The drive battery of a combat robot has to stay put when the robot is rammed, dropped or turned over, and has to come out quickly between bouts.

- The pack is 115 × 46 mm and 45 mm high, and weighs 0.66 kg. It stands on a 10 mm foam pad.
- Two hook-and-loop straps, 16 mm wide and 1.5 mm thick, hold it down. They are 56 mm apart and go round the pack's short way.
- Below are four M4 threads at ±46 mm along the pack and ±12 mm across it, from its centre.
- Upright walls stand at both ends, 128 mm apart.
- Shocks reach 20 g in any direction.
- One a year is needed.

At 20 g the pack pushes with 0.66 × 9.81 × 20 = 130 N. Sideways, that should go into metal and not into the straps, so the tray has four upright sides. They are 32 mm high; the pad lifts the pack 12 mm above the tray's underside, so the sides still hold its lowest 20 mm.

Inside it measures 117 × 48 mm, 1 mm of room all round for a quick change. Outside it is 121 mm long, which fits between the end walls.

Upside down, the two straps carry the 130 N. Each passes through 18 × 2.5 mm slots in the long sides. The slots' top edge is level with the pad, so the strap runs directly under the pack and can't slide off the tray.

It is lasered from 2 mm 5052 and folded up. The corners stay open, so the sides fold without touching and need no welding. Four 4.5 mm holes take the screws.

The part in build123d (millimetres):

```python
"""Battery tray."""

from build123d import *

CORNER_RELIEF = 1
FOOT_X = 46
CELL_D = 23
PACK_ROWS = (5, 2)
PAD_T = 10
TRAY_T, TRAY_H, TRAY_GAP, TRAY_SCREW_Y = 2, 32, 1, 12
STRAP_X, STRAP_W, STRAP_T = 28, 16, 1.5
CLEAR = {3: 3.4, 4: 4.5, 5: 5.5, 6: 6.6}
PACK_L, PACK_W = (n * CELL_D for n in PACK_ROWS)
TRAY_L, TRAY_W = PACK_L + 2 * (TRAY_GAP + TRAY_T), PACK_W + 2 * (TRAY_GAP + TRAY_T)


def corners(x, y):
    return [(sx * x, sy * y) for sx in (-1, 1) for sy in (-1, 1)]


def folded(middle, t, r):
    """Section of a sheet that is folded square along this middle line, with inside radius r."""
    points = [Vector(p) for p in middle]
    ways = [(b - a).normalized() for a, b in zip(points, points[1:])]
    lefts = [Vector(-w.Y, w.X) for w in ways]
    shifts = [lefts[0], *(a + b for a, b in zip(lefts, lefts[1:])), lefts[-1]]
    turns = [a.cross(b).Z for a, b in zip(ways, ways[1:])]
    with BuildSketch() as section:
        with BuildLine():
            faces = [[p + n * s * t / 2 for p, n in zip(points, shifts)] for s in (1, -1)]
            for s, face in zip((1, -1), faces):
                FilletPolyline(*face, radius=[r + t / 2 * (1 - s * turn) for turn in turns])
            Line(faces[0][0], faces[1][0])
            Line(faces[0][-1], faces[1][-1])
        make_face()
    return section.sketch


TRAY_HOLES = corners(FOOT_X, TRAY_SCREW_Y)
STRAP_SLOT = (STRAP_W + 2, STRAP_T + 1)
STRAP_SLOT_Z = TRAY_T + PAD_T - STRAP_SLOT[1] / 2

mid, inset = TRAY_T / 2, 2 * TRAY_T + CORNER_RELIEF
with BuildPart() as tray:
    for plane, across, along in ((Plane.XZ, TRAY_L, TRAY_W), (Plane.YZ, TRAY_W, TRAY_L)):
        with BuildSketch(plane):
            u = across / 2 - mid
            add(folded([(-u, TRAY_H), (-u, mid), (u, mid), (u, TRAY_H)], TRAY_T, TRAY_T))
        extrude(amount=along / 2 - inset, both=True)
    with Locations(*TRAY_HOLES):
        Hole(CLEAR[4] / 2)
    with BuildSketch(Plane.XZ):
        with Locations((-STRAP_X, STRAP_SLOT_Z), (STRAP_X, STRAP_SLOT_Z)):
            RectangleRounded(*STRAP_SLOT, 0.5)
    extrude(amount=TRAY_W, both=True, mode=Mode.SUBTRACT)

result = tray.part
```
